- Seals a hollow connector base on the flat top of a motor housing, to IP65.
- Datum: centre of the base.
- Base foot: 46 × 58 mm with 5 mm corners. Its cavity is a rounded square, 34.6 mm wide at the bottom.
- Four M3 screws on 35 × 48 mm press it down; their threads lie outside the seal.
- In the housing's face, inside the cavity: a lead bush with a rim 16.5 mm across, 8.5 mm off centre along the foot's length, and an earth lug that reaches less than 14 mm from the centre.
- Painted faces, oil mist, up to 100 °C.
- 12,000 a year.

Two flat faces and four small screws need a soft sheet rather than a cord in a groove. NBR resists the oil, and 1 mm takes up the paint's unevenness; pressed to 0.8 mm it is squeezed by a fifth. A steel-rule die cuts it in one stroke.

The outline is the foot's own, so the edge can be seen to lie right. The opening is a plain 35 mm circle. It clears the bush's rim by 0.75 mm and the earth lug by more, and leaves a band 5.5 mm wide at the narrowest place. In the cavity's corners the rubber lies a little bare, which does no harm.

The four 3.4 mm screw holes sit well outside that circle, so water that follows a screw still meets the seal.

CAD program (CadQuery, mm):

```python
"""Base gasket."""

import cadquery as cq

CLEAR = {3: 3.4, 4: 4.5, 5: 5.5, 8: 9}
BASE_FOOT = (46, 58)
BASE_BORE = 33
BASE_SCREWS = (35, 48)
GASKET_T = 1
BASE_GASKET_BORE = BASE_BORE + 2

result = (
    cq.Workplane("XY")
    .box(*BASE_FOOT, GASKET_T, centered=(True, True, False))
    .edges("|Z")
    .fillet(5)
    .faces(">Z")
    .workplane(origin=(0, 0, GASKET_T))
    .hole(BASE_GASKET_BORE)
    .faces(">Z")
    .workplane(origin=(0, 0, GASKET_T))
    .rarray(*BASE_SCREWS, 2, 2)
    .hole(CLEAR[3])
)
```
